The floor of a small desk robot carries its drives and closes a shell 45 mm square, with 3.5 mm corners and 42 mm inside, whose rim lies 3.6 mm above the table and which has M1.6 threads on a 39 mm square. From the table under the robot's centre (x right, y forward), it seats four 1.5 mm axle pins at y ±10, z 6.6, for 11.4 × 2.9 mm wheels at x ±17.5, each with a 7.6 × 2.2 mm gear on its inner face, and with belts reaching the table; two 8 mm gearmotors at y ±15.6, z 7.8, whose 8 mm square flanges, 1.6 mm thick, have their faces at x 12.4 on the front motor and x −12.4 on the rear one; a dot reader with a 6.9 mm nose, leaning back 15° at the centre; a 3.3 mm switch stem at (8, −0.5); a buzzer at (−8, −0.5), z 12.5; and a clamp at z 12, screwed down by 1.7 mm thread-forming screws that reach to z 7, at (8.6, 7.2) and (−8.6, −7.2). Each belt pulls its pins together with 1.4 N, the floor must clear the table by 1 mm, and 5,000 are needed a year.

Many seats in exact relation to each other, 5,000 times a year, call for one ABS moulding. The seats for pins, wheels and motors open upward, so the mould pulls straight and these parts drop in from above.

The floor is 2 mm thick and 1.6 mm off the table. Bulkheads 1.2 mm thick and outer posts hold each pin at both ends. Their seats are as deep as the pin, so a flat clamp shuts them. Slots of 3.3 mm leave each wheel 0.2 mm a side.

A lip 1.5 mm high fits inside the shell with 0.15 mm play. Screw heads sink into 1.2 mm recesses; pads 0.3 mm high on the inside leave 1.1 mm of floor there. One clamp boss has a key, so the clamp goes on one way only.

A duct leads the buzzer's sound to seven 0.9 mm holes, and a collar with a hole leaning 15° holds the reader.

The part in CadQuery (millimetres):

```python
"""Base."""

import math
import cadquery as cq

WIDTH = 45
UNDERSIDE = 1.6  # ground clearance
SEAM = 3.6  # top of the base plate
CORNER_R = 3.5
WALL = 1.5
RIB = 1.2
RIB_DRAFT = 0.5
LEAD_IN = 0.3
ROOM = WIDTH / 2 - WALL  # half the room inside, at the seam
LIP, LIP_H, LIP_LENGTH = 1, 1.5, 34  # locates the shell on the base
LIP_OUT = ROOM - 0.15
SHELL_GATE, GATE_D = (21.5, 16.4), 1  # on the rim, beside a screw column
GATE_POCKET = 0.7  # in the base: the gate's vestige stands up to 0.5 proud
LABEL_W, LABEL_L, LABEL_R, LABEL_DEEP, LABEL_Y = 24.5, 10.3, 2, 0.15, -11
PILOT_D, CLEAR_D, RECESS_D, RECESS_DEEP = 1.35, 1.9, 3.5, 1.2
PILOT_DEEP = 6.2
BOSS_D = 3.8
CASE_SCREW = 39 / 2
PAD_D, PAD_H = 4.1, 0.3  # pads on the base keep 1.1 of floor under each head
CLAMP_SCREW = (8.6, 7.2)
KEY_T, KEY_L = 1, 1.2  # a key on one boss lets the clamp on one way only
BOARD_Z = 15
POWER_AT = (8, -0.5)
STEM_D = 3.3
BUZZER_AT, SOUND_D, SOUND_PITCH = (-8, -0.5), 0.9, 1.6  # holes of 1 leave webs too thin to fill
BUZZER_H, DUCT_D, DUCT_BORE, GRILLE_T = 2.5, 6.6, 4.4, 1
READER_Y, READER_TILT, READER_HOLE = -0.3, 15, 7
READER = cq.Plane((0, READER_Y, UNDERSIDE), (1, 0, 0), (0, 0, 1)).rotated((READER_TILT, 0, 0))  # the reader leans back, against glare
LUG_AT = 5
LUG_W = 2.6
COLLAR_D = 10
TRACK_X, AXLE_Y = 35 / 2, 20 / 2
SLOT_W, SLOT_L, SLOT_R = 3.3, 32, 0.9
BELT_D, BELT_R = 2, 5.6  # cord, and the radius of its middle on the wheel
AXLE_Z = BELT_R + BELT_D / 2
WHEEL_W = 2.9
HUB_PROUD = 0.1
PIN_D = 1.5
SIDE_PLAY = 0.15
BELT_PLAY = 0.5
MODULE, WHEEL_TEETH, GEAR_W = 0.4, 17, 2.2
PINION_TEETH = 11
GEAR_X = TRACK_X - WHEEL_W / 2 - GEAR_W
BULKHEAD_X = GEAR_X - SIDE_PLAY - RIB / 2  # carries the pins' inner ends
POST_X, POST_W = TRACK_X + WHEEL_W / 2 + HUB_PROUD + SIDE_PLAY, 3.6  # carries their outer ends
SEAT_Z, SEAT_PLAY = AXLE_Z + PIN_D / 2, 0.04
CENTRES, MOTOR_RISE = 5.7, 1.2  # the belt draws the wheel off by its play, so the gears run at 5.8
MOTOR_Y, MOTOR_Z = AXLE_Y + math.sqrt(CENTRES**2 - MOTOR_RISE**2), AXLE_Z + MOTOR_RISE
MOTOR_D = 8
FLANGE_T = 1.6
MOTOR_X = BULKHEAD_X - RIB / 2 - 0.1  # the gearbox's face
CRADLE_X, TAIL_CRADLE_X = MOTOR_X - FLANGE_T - 0.1 - RIB / 2, -4
PIN_X = CRADLE_X + RIB / 2 + 0.05
DECK_Z = MOTOR_Z + MOTOR_D / 2 + 0.2
DECK_X = BULKHEAD_X + RIB / 2
SIDES = (1, -1)
QUARTERS = [(sx, sy) for sx in SIDES for sy in SIDES]


def level(x, y, z):
    return cq.Plane((x, y, z), (1, 0, 0), (0, 0, 1))


def across(x, y, z):
    """A sketch plane that looks along +x."""
    return cq.Plane((x, y, z), (0, 1, 0), (1, 0, 0))


def block(x0, x1, y0, y1, z0, z1, draft=0, r=0):
    """A rectangle drawn at z0 and extruded to z1, narrowing by its draft."""
    solid = (
        cq.Workplane(level((x0 + x1) / 2, (y0 + y1) / 2, z0))
        .rect(abs(x1 - x0), abs(y1 - y0))
        .extrude(z1 - z0, taper=draft)
    )
    return solid.edges("|Z").fillet(r) if r else solid


def rod(plane, d, length, draft=0):
    """A circle drawn on the plane and extruded."""
    return cq.Workplane(plane).circle(d / 2).extrude(length, taper=draft)


def bore(x, y, z, d, depth, lead):
    """A hole down from z, with a lead-in at its mouth."""
    return (
        cq.Workplane("XZ", origin=(x, y, z))
        .polyline([(0, 0), (d / 2 + lead, 0), (d / 2, -lead), (d / 2, -depth), (0, -depth)])
        .close()
        .revolve(360, (0, 0), (0, 1))
    )


def lead_in(x, y, z, length, size=LEAD_IN):
    """A chamfer on an edge that runs along y."""
    return cq.Workplane("XZ", origin=(x, y, z)).polygon(4, 2 * size).extrude(length / 2, both=True)


base = block(-WIDTH / 2, WIDTH / 2, -WIDTH / 2, WIDTH / 2, UNDERSIDE, SEAM, r=CORNER_R)
base = base.faces("<Z").edges().chamfer(0.3)

# Collar for the reader, cut off square to its axis
collar = rod(level(0, READER_Y - 0.8, SEAM), COLLAR_D, LUG_AT, 1)
above = cq.Workplane(READER).workplane(offset=LUG_AT).circle(COLLAR_D).extrude(LUG_AT)
base = base.union(collar.cut(above))

# Lip inside the shell's rim
inner, top = LIP_OUT - LIP, SEAM + LIP_H
lip = (
    cq.Workplane("XZ")
    .polyline([(inner, SEAM), (LIP_OUT, SEAM), (LIP_OUT, top - LEAD_IN), (LIP_OUT - LEAD_IN, top), (inner, top)])
    .close()
    .extrude(LIP_LENGTH / 2, both=True)
)
for turn in range(0, 360, 90):
    base = base.union(lip.rotate((0, 0, 0), (0, 0, 1), turn))

# Bulkheads, pin posts, motor cradles and the clamp's bosses
for sx, sy in QUARTERS:
    base = base.union(block(sx * POST_X, sx * LIP_OUT, sy * AXLE_Y - POST_W / 2, sy * AXLE_Y + POST_W / 2, SEAM, SEAT_Z, RIB_DRAFT))
    base = base.union(block(sx * CRADLE_X - RIB / 2, sx * CRADLE_X + RIB / 2, sy * (AXLE_Y - POST_W / 2), sy * LIP_OUT, SEAM, SEAT_Z, RIB_DRAFT))
for s in SIDES:
    base = base.union(block(s * BULKHEAD_X - RIB / 2, s * BULKHEAD_X + RIB / 2, -LIP_OUT, LIP_OUT, SEAM, SEAT_Z, RIB_DRAFT))
    base = base.union(block(s * TAIL_CRADLE_X - RIB / 2, s * TAIL_CRADLE_X + RIB / 2, s * (MOTOR_Y - MOTOR_D / 2 - RIB), s * LIP_OUT, SEAM, SEAT_Z, RIB_DRAFT))
    base = base.union(block(s * CRADLE_X, s * BULKHEAD_X, s * (MOTOR_Y - MOTOR_D / 2), s * LIP_OUT - s * LIP / 2, SEAM, MOTOR_Z - MOTOR_D / 2))
    base = base.union(rod(level(s * CLAMP_SCREW[0], s * CLAMP_SCREW[1], SEAM), BOSS_D, DECK_Z - SEAM, RIB_DRAFT))
    base = base.cut(bore(s * CLAMP_SCREW[0], s * CLAMP_SCREW[1], DECK_Z, PILOT_D, PILOT_DEEP, 0.2))
    for x, d in ((CRADLE_X, MOTOR_D), (TAIL_CRADLE_X, MOTOR_D), (BULKHEAD_X, MODULE * (PINION_TEETH + 4.5))):
        base = base.cut(rod(across(s * x - RIB / 2, s * MOTOR_Y, MOTOR_Z), d, RIB))
    # Lead-ins for the motor's flange
    for x in (CRADLE_X + RIB / 2, BULKHEAD_X - RIB / 2):
        base = base.cut(lead_in(s * x, s * (MOTOR_Y + 0.6), SEAT_Z, MOTOR_D + 1.6))
base = base.union(
    block(CLAMP_SCREW[0] - BOSS_D / 2 - KEY_L, CLAMP_SCREW[0] - BOSS_D / 4 - 0.2, CLAMP_SCREW[1] - KEY_T / 2, CLAMP_SCREW[1] + KEY_T / 2, SEAM, DECK_Z - 0.1, RIB_DRAFT)
)

# Open seats for the pins, lead-ins for the wheels, and pockets under the gears and the belts' bends
for sx, sy in QUARTERS:
    seat_x, seat_half = sx * (PIN_X + LIP_OUT + 1) / 2, (LIP_OUT + 1 - PIN_X) / 2
    seat = (
        cq.Workplane(across(seat_x, sy * AXLE_Y, AXLE_Z + PIN_D / 2 + SEAT_PLAY / 2))
        .slot2D(2 * PIN_D + SEAT_PLAY, PIN_D + SEAT_PLAY, 90)
        .extrude(seat_half, both=True)
    )
    mouth = (
        cq.Workplane(across(seat_x, sy * AXLE_Y, SEAT_Z))
        .polygon(4, 2 * (PIN_D / 2 + SEAT_PLAY / 2 + LEAD_IN))
        .extrude(seat_half, both=True)
    )
    base = base.cut(seat).cut(mouth)
    base = base.cut(lead_in(sx * POST_X, sy * AXLE_Y, SEAT_Z, POST_W))
    base = base.cut(lead_in(sx * DECK_X, sy * AXLE_Y, SEAT_Z, MODULE * (WHEEL_TEETH + 3)))
    base = base.cut(rod(across(min(sx * DECK_X, sx * TRACK_X), sy * AXLE_Y, AXLE_Z), MODULE * (WHEEL_TEETH + 2) + 0.5, TRACK_X - DECK_X))
    base = base.cut(rod(across(sx * TRACK_X - SLOT_W / 2, sy * AXLE_Y, AXLE_Z), 2 * (BELT_R + BELT_PLAY) + BELT_D, SLOT_W))
base = base.cut(rod(level(*SHELL_GATE, SEAM - GATE_POCKET), GATE_D + 0.2, GATE_POCKET))  # room for the shell's gate mark

# Track slots, reader hole, power button, sound holes, label field and screw recesses
for s in SIDES:
    base = base.cut(block(s * TRACK_X - SLOT_W / 2, s * TRACK_X + SLOT_W / 2, -SLOT_L / 2, SLOT_L / 2, UNDERSIDE, SEAM, r=SLOT_R))
base = base.cut(cq.Workplane(READER).workplane(offset=-2).circle(READER_HOLE / 2).extrude(LUG_AT + 3))
lug = READER.toWorldCoords((0, 0, LUG_AT))
base = base.cut(rod(across(-COLLAR_D, lug.y, lug.z), LUG_W, 2 * COLLAR_D - 4))
base = base.cut(bore(*POWER_AT, SEAM, STEM_D + 0.4, SEAM, 0.5))

# A duct leads the sound from the buzzer to its holes
duct = BOARD_Z - BUZZER_H - 0.2 - SEAM
base = base.union(rod(level(*BUZZER_AT, SEAM), DUCT_D, duct, RIB_DRAFT))
base = base.cut(rod(level(*BUZZER_AT, UNDERSIDE + GRILLE_T), DUCT_BORE, BOARD_Z - UNDERSIDE, -RIB_DRAFT))
grille = (
    cq.Workplane(level(*BUZZER_AT, UNDERSIDE))
    .circle(SOUND_D / 2)
    .polarArray(SOUND_PITCH, 0, 360, 6)
    .circle(SOUND_D / 2)
    .extrude(GRILLE_T, taper=-1)
)
base = base.cut(grille)
base = base.cut(block(-LABEL_W / 2, LABEL_W / 2, LABEL_Y - LABEL_L / 2, LABEL_Y + LABEL_L / 2, UNDERSIDE, UNDERSIDE + LABEL_DEEP, r=LABEL_R))
for sx, sy in QUARTERS:
    base = base.union(rod(level(sx * CASE_SCREW, sy * CASE_SCREW, SEAM), PAD_D, PAD_H))
    base = base.cut(rod(level(sx * CASE_SCREW, sy * CASE_SCREW, UNDERSIDE), RECESS_D, RECESS_DEEP))
    base = base.cut(rod(level(sx * CASE_SCREW, sy * CASE_SCREW, UNDERSIDE), CLEAR_D, SEAM + PAD_H - UNDERSIDE))

result = base
```
